- **Job:** close the cable entry of a resistor box round any cable from 7 to 18 mm, and keep the sheet's edge off the cable.
- **Entry:** a notch in 1 mm steel sheet, 26 mm wide and 22 mm deep. Its open side is closed by a flat steel deck, square to the sheet. Datum: the deck's face and the notch's centreline.
- **Cable:** lies on the deck, centred in the notch, and runs square through the sheet. A saddle elsewhere takes its pull.
- **Fitting:** by hand, before the cover meets the deck; it must stay in the notch while the cover is handled.
- **Surroundings:** about 65 °C, in sight of surfaces at 240 °C; storage down to -25 °C.
- **Quantity:** 3,000 a year.

Silicone stays soft in the cold and stands the heat from above. The grommet slides into the notch from its open side, and the deck then shuts it in, so it needs no fastener.

Its groove is 0.8 mm wide for 1 mm sheet, so it pinches the edge and stays put. Rims 3 mm high cover the edge on both faces. They are only 1.6 mm thick, so the moulding can be stripped from a tool that parts flat at one side of the groove.

Since the cable lies on the deck, the opening is an arch, not a round hole. The inner arch is 7 mm wide and high and fits the thinnest cable. A 0.8 mm membrane fills the space out to a 19 mm arch and folds back round thicker ones, up to 18 mm. One piece thus covers the whole range without cutting.

CAD program (CadQuery, mm):

```python
"""Cable grommet. Slides into the cover's cable entry, pinches its edge, and is shut in by the deck at y = 0."""

import cadquery as cq

COVER_T = 1
CABLE_W, CABLE_H = 26, 22  # cable entry, open to the deck
GROMMET_T, GROMMET_RIM, GROMMET_GROOVE = 4, 3, COVER_T - 0.2
GROMMET_ARCH, MEMBRANE_ARCH = 7, 19  # the thin skin between the two arches folds back round a thicker cable

outline = (
    cq.Workplane("XY")
    .center(0, -(CABLE_H + GROMMET_RIM) / 2)
    .rect(CABLE_W + 2 * GROMMET_RIM, CABLE_H + GROMMET_RIM)
    .extrude(GROMMET_T / 2, both=True)
    .edges("|Z")
    .edges("<Y")
    .fillet(GROMMET_RIM)
)
arch = cq.Workplane("XY").slot2D(2 * GROMMET_ARCH, GROMMET_ARCH, 90).extrude(GROMMET_T, both=True)

# the groove
entry = cq.Workplane("XY").center(0, -CABLE_H / 2).rect(CABLE_W, CABLE_H).extrude(GROMMET_T, both=True)
groove = (
    cq.Workplane("XY")
    .center(0, -CABLE_H)
    .rect(2 * CABLE_W, 2 * CABLE_H)
    .extrude(GROMMET_GROOVE / 2, both=True)
    .cut(entry)
)

# leaves the membrane
recess = (
    cq.Workplane("XY")
    .workplane(offset=GROMMET_GROOVE / 2)
    .slot2D(2 * MEMBRANE_ARCH, MEMBRANE_ARCH, 90)
    .extrude(GROMMET_T)
)

result = outline.cut(arch).cut(groove).cut(recess).cut(recess.mirror("XY"))
```
